We need the cap for the free end of a ball screw slide. It supports the screw radially but must let it shift endwise by about 0.1 mm. Depths run inward from the body's end face, heights from the base.

The screw's axis is at height 32. Its bearing, 22 outside and 7 wide, lies at depth 2 to 9, and the shaft ends at -1. The body offers M4 threads at ±35.5, heights 6 and 30. Two bumpers, 10 x 20, sit at ±8, height 53.5, with faces at depth 31; an overrun with the motor cut off puts 3.3 kN on them. The nut's flange, top at height 46.5, then comes to depth 15.5 and its screw heads to 11.5. The ball returns, top at height 16.5, come to depth 13.1. Side covers (inner faces 52 apart, lips 41 apart) take M3 at depth 4.6, height 45. The dust strip at height 60 takes M3 at ±16.5, depth 4.6. Yearly need: 1,000.

The bearing itself locates this cap. Its bore is 22.02 mm, and the M4 screws have 4.5 mm holes, so the cap can follow the screw before it is tightened. Dowels would fight that, and there are none.

The bore stops at depth 0.5, which leaves the bearing 1.5 mm to float against 0.1 mm of movement. A 16 mm pocket behind it gives the shaft's end 2 mm.

The nut sets the boss's odd profile. Round the bearing it ends at depth 9, 2.5 mm short of the nut's screw heads in an overrun. Above height 47 a shelf runs on to 18 and carries the bumpers in 9.6 mm press bores, 7 mm deep. The flange slides under it with 0.5 mm to spare.

It is milled from 6061-T6 plate, with the bearing bore and the face on the body cut in one set-up, so they are square.

CAD program (CadQuery, mm):

```python
"""Far cap. It has no dowels: the floating bearing pilots it, and its screws' clearance lets it follow."""

import math
import cadquery as cq

PITCH = {2.5: 0.45, 3: 0.5, 4: 0.7, 5: 0.8, 6: 1}
TAP_DRILL = {2.5: 2.05, 3: 2.5, 4: 3.3, 5: 4.2, 6: 5}
CLEAR = {2.5: 2.9, 3: 3.4, 4: 4.5, 5: 5.5}
BORE_LEAD_IN = 0.5
AXIS_Z = 32
CARRIAGE_Y = 68
TRAVEL = (-2, 216)  # bumper to bumper: 200 of stroke and 9 of overtravel each way
BODY_W = 82
BODY_H = 38
END_X = 35.5
END_SCREW_ZS = (6, 30)
END_GRIP = 4.6
END_CBORE = 7.5
HOUSING_W, SIDE_WALL = 57, 2.5
STRIP_Z = 60
SLOT_W = 41
SIDE_SCREW_Z = 45
CLAMP_X, CLAMP_Y = 16.5, 4.6
BLOCK_BOTTOM = 0.5
BLOCK_R = 3
EAR_R = 2
FAR_T, FAR_W, FAR_TOP = 11, 60, 61.5
BOSS_L, BOSS_W, BOSS_BOTTOM, LUG_H = 18, SLOT_W - 0.4, 17, 11  # its underside lies above the top of the ball returns
FAR_BOSS, SHELF_Z = 9, 47  # the far boss is cut back below its bumpers, for the nut's flange
LUG_X = HOUSING_W / 2 - SIDE_WALL
BLOCK_TAP = 8
BUMPER_L = 20
BUMPER_SEAT = 9.6
BUMPER_X = 8
BUMPER_Z = 53.5
FLOAT_OD = 22
FLOAT_BORE = FLOAT_OD + 0.02
FLOAT_DEEP = 8.5
END_ROOM_D = 16
END_ROOM_DEEP = 12
SLIDER_L = 70
NECK_L = SLIDER_L


def tan(degrees):
    return math.tan(math.radians(degrees))


SIDES = (1, -1)
END_SCREWS = [(s * END_X, z) for s in SIDES for z in END_SCREW_ZS]
NEAR_STOP_Y = CARRIAGE_Y + TRAVEL[0] - NECK_L / 2
BUMPER_DEEP = BOSS_L + BUMPER_L - NEAR_STOP_Y


def across(y):
    """The workplane across the axis at y: its sketches are in x and z, and it faces -y, out of the body."""
    return cq.Workplane("XZ", origin=(0, y, 0))


def inward(y):
    """The workplane across the axis at y that faces +y: its points are (z, x)."""
    return cq.Workplane("ZX", origin=(0, y, 0))


def mirrored(half):
    """A whole outline from the corners (x, y, radius) of its right half."""
    return half + [(-x, y, r) for x, y, r in reversed(half)]


def outline(corners):
    """A sketch through corners (x, y, radius)."""
    points = [c[:2] for c in corners]
    sketch = cq.Sketch().polygon(points + points[:1])
    for x, y, radius in corners:
        if radius:
            sketch = sketch.reset().vertices(cq.selectors.NearestToPointSelector((x, y, 0))).fillet(radius)
    return sketch.reset()


def tapped(d, depth):
    """The cutter for a tapped hole: its mouth is at the origin and it points to -z."""
    drill = TAP_DRILL[d]
    deep = depth + 3 * PITCH[d]
    return (
        cq.Workplane("XZ")
        .polyline([
            (0, 0),
            (d / 2, 0),
            (d / 2, -depth),
            (drill / 2, -depth),
            (drill / 2, -deep),
            (0, -deep - drill / 2 / tan(59)),
        ])
        .close()
        .revolve(360, (0, 0, 0), (0, 1, 0))
    )


def block_outline(width, top):
    """An end block: an upright between two ears that close the body's flanges."""
    return mirrored([(BODY_W / 2, BLOCK_BOTTOM, 1), (BODY_W / 2, BODY_H, EAR_R), (width / 2, BODY_H, BLOCK_R), (width / 2, top, BLOCK_R)])


def boss_outline():
    """The boss that reaches into the housing: it carries the bearing, the side covers and the strip."""
    side, lug = BOSS_W / 2, LUG_X
    low, high = SIDE_SCREW_Z - LUG_H / 2, SIDE_SCREW_Z + LUG_H / 2
    return mirrored([(side, BOSS_BOTTOM, 3), (side, low, 4.2), (lug, low, 1), (lug, high, 1), (side, high, 4.2), (side, STRIP_Z, 0.5)])


def shelf_outline():
    """The part of the far boss that carries the bumpers."""
    return mirrored([(BOSS_W / 2, SHELF_Z, 0.5), (BOSS_W / 2, STRIP_Z, 0.5)])


def end_block_features(block, thickness):
    """What both end blocks have. The face on the body is y = 0, the boss points to +y."""
    block = (
        block.copyWorkplane(across(-thickness))
        .pushPoints(END_SCREWS)
        .cboreHole(CLEAR[4], END_CBORE, thickness - END_GRIP, depth=thickness)
    )
    screw = tapped(3, BLOCK_TAP)
    for s in SIDES:
        block = block.cut(screw.translate((s * CLAMP_X, CLAMP_Y, STRIP_Z)))
    for s in SIDES:
        block = block.cut(screw.rotate((0, 0, 0), (0, 1, 0), s * 90).translate((s * LUG_X, CLAMP_Y, SIDE_SCREW_Z)))
    return (
        block.copyWorkplane(inward(BOSS_L))
        .pushPoints([(BUMPER_Z, s * BUMPER_X) for s in SIDES])
        .cskHole(BUMPER_SEAT, BUMPER_SEAT + 2 * BORE_LEAD_IN, 90, depth=BUMPER_DEEP)
    )


cap = (
    across(0).placeSketch(outline(block_outline(FAR_W, FAR_TOP))).extrude(FAR_T)
    .union(across(FAR_BOSS).placeSketch(outline(boss_outline())).extrude(FAR_BOSS))
    .union(across(BOSS_L).placeSketch(outline(shelf_outline())).extrude(BOSS_L - FAR_BOSS))
)
cap = end_block_features(cap, FAR_T)
cap = (
    cap.copyWorkplane(inward(FAR_BOSS))
    .pushPoints([(AXIS_Z, 0)])
    .cskHole(FLOAT_BORE, FLOAT_BORE + 2 * BORE_LEAD_IN, 90, depth=FLOAT_DEEP)  # the 608 bearing floats in it
    .copyWorkplane(inward(FAR_BOSS))
    .pushPoints([(AXIS_Z, 0)])
    .hole(END_ROOM_D, END_ROOM_DEEP)
)

result = cap
```
